To keep a drone's folding arm open, this hand-operated part links the joint's two halves. Take the tube's axis at the butt face as datum, with x out along the arm and z up. It pivots on a 6 mm pin at x −14, z 37 in a 10.4 mm slot, and must hold a 6 mm pin at x 18, z 37 with an estimated pull of 2.7 kN at full thrust, taking up 0.2 mm of wear. A 7 mm coil spring stands at x −33 from z 25, 18 mm high when shut. An M5 thumb screw comes in from one side at x 8, z 38.5 to lock it. A sensor at x 5, z 30.5 must detect it within 2.5 mm. Both sleeves are 53 mm across. Gloved fingers lift it; 240 a year.

The pull runs from pin to pin, but the metal has to pass over the catch pin, so the hook bends. I make the lever's back highest there, which leaves a section 12.5 mm deep and 10 mm thick. Its middle lies 10.75 mm above the pins: 2,700 / 125 + 2,700 × 10.75 / 260 = 133 MPa. The small inner corners raise that to an estimated 240 MPa, still to be tested, against a yield of about 500 for 7075-T6. Plate of that alloy is profiled and reamed in one set-up.

The hook's face is tapered 10°, so the spring wedges it further down as it wears. The lever turns as it sinks, which flattens the taper, and after 2.6° its pocket meets the thumb screw. By then 8° would take up only 0.17 mm of the 0.2 mm; 10° takes up 0.2 mm in 2.3°. The steeper face needs more friction to stay down under the pull, a coefficient of about 0.15 against 0.12. Dry steel on aluminium has more, so the face is kept free of grease. Should vibration still work it upward, the thumb screw stops the lever after 2.6°, with the hook on its pin and the butts 0.3 mm apart. The underside over the sensor is at z 32, a gap of 1.5 mm.

A round knob of 12 mm radius stands 104 mm out, and a gloved finger lifts it by its rounded end; the spring gives about 4 N there. A toe at the heel end meets the fork's sleeve at 14° of lift, which stops the lever before the spring is crushed.

Both faces have a 7 mm pocket, 3 mm deep, so the thumb screw can enter from either side and one lever fits every arm.

The part in CadQuery (millimetres):

```python
"""Latch lever. Its hook wedges behind the socket's pin and draws the butts together. Its toe meets the fork when the knob is lifted."""

from math import cos, hypot, radians, sin, tan
import cadquery as cq

SIDES = (-1, 1)
SLEEVE_D = 53
SLEEVE_R = SLEEVE_D / 2
LATCH_Z, LATCH_PIVOT, LATCH_CATCH, LATCH_PIN_D = 37, -14, 18, 6
LEVER_T, LEVER_HEEL, LEVER_TOP, KNOB, LATCH_RANGE = 10, -46, 47, (104, 40, 12), 14
HOOK_TAPER, HOOK_TIP, HOOK_CROWN = 10, 32.5, 41.5  # the hook wedges on its pin, and takes up 0.2 of play or wear
HOOK_BACK = (6, 30, 54)  # the back is highest over the hook, where the pull bends it: from, to, top
SPRING_AT = -33
SPRING_POCKET = 7.5
LEVER_BELLY, LEVER_UNDER, LEVER_BORE = 32, 38, LATCH_PIN_D + 0.05
SPRING_FOOT = 25
SPRING_L = 18
LOCK_AT = (8, 38.5)
LOCK_POCKET = (7, 3)


def outline(points):
    """A closed wire in (x, z) through (x, y) or (x, y, corner radius) points."""
    spots, runs = [cq.Vector(p[0], p[1]) for p in points], []
    for k, (p, v) in enumerate(zip(points, spots)):
        if len(p) < 3:
            runs.append((v, None, v))
            continue
        a, b = (spots[k - 1] - v).normalized(), (spots[(k + 1) % len(spots)] - v).normalized()
        half = a.getAngle(b) / 2
        back = p[2] / tan(half)
        runs.append((v + a * back, v + (a + b).normalized() * (p[2] / sin(half) - p[2]), v + b * back))
    wire = cq.Workplane(ALONG_Y).moveTo(runs[0][2].x, runs[0][2].y)
    for start, middle, end in runs[1:] + runs[:1]:
        wire = wire.lineTo(start.x, start.y)
        if middle is not None:
            wire = wire.threePointArc((middle.x, middle.y), (end.x, end.y))
    return wire.close()


ALONG_Y = "XZ"  # sketches in (x, z); its normal is -y


def hook_face(z):
    """The tapered face of the hook, which touches the socket's pin."""
    return LATCH_CATCH + LATCH_PIN_D / 2 / cos(radians(HOOK_TAPER)) + (LATCH_Z - z) * tan(radians(HOOK_TAPER))


def at_neck(edge):
    """Whether an edge lies where the arm runs into the knob."""
    c = edge.Center()
    return abs(hypot(c.x - kx, c.z - kz) - kr) < 1e-4 and c.x < kx - 5


lift, toe_r = radians(LATCH_RANGE), 1.5
toe = LATCH_Z - toe_r + (SLEEVE_R + toe_r - LATCH_Z + (LATCH_PIVOT - LEVER_HEEL - toe_r) * sin(lift)) / cos(lift)
near, (kx, kz, kr), (back_from, back_to, back) = LATCH_CATCH - 3.8, KNOB, HOOK_BACK

arm = outline([
    (LEVER_HEEL, toe, toe_r), (-40.5, toe, 1), (-40.5, LEVER_UNDER, 3), (-26, LEVER_UNDER, 4), (-20, LEVER_BELLY, 5), (near, LEVER_BELLY, 1),
    (near, HOOK_CROWN, 2.6), (hook_face(HOOK_CROWN), HOOK_CROWN, 2.6), (hook_face(HOOK_TIP), HOOK_TIP, 1), (70, HOOK_TIP, 30), (kx, kz - 6),
    (kx, kz + 3), (62, 41, 30), (back_to, back, 20), (back_from, back, 20), (LATCH_PIVOT, LEVER_TOP, 20), (LEVER_HEEL, LEVER_TOP, 5),
]).extrude(LEVER_T / 2, both=True)
knob = cq.Workplane(ALONG_Y).moveTo(kx, kz).circle(kr).extrude(LEVER_T / 2, both=True)
lever = arm.union(knob).edges("|Y").filter(at_neck).fillet(4)

lever = lever.cut(cq.Workplane(ALONG_Y).moveTo(LATCH_PIVOT, LATCH_Z).circle(LEVER_BORE / 2).extrude(LEVER_T, both=True))
lever = lever.cut(
    cq.Workplane("XY", origin=(SPRING_AT, 0, LEVER_UNDER))
    .circle(SPRING_POCKET / 2)
    .extrude(SPRING_FOOT + SPRING_L - LEVER_UNDER)
)
lock_d, lock_depth = LOCK_POCKET
for s in SIDES:
    lever = lever.cut(
        cq.Workplane(ALONG_Y, origin=(LOCK_AT[0], s * LEVER_T / 2, LOCK_AT[1]))
        .circle(lock_d / 2)
        .extrude(s * lock_depth)
    )

result = lever
```
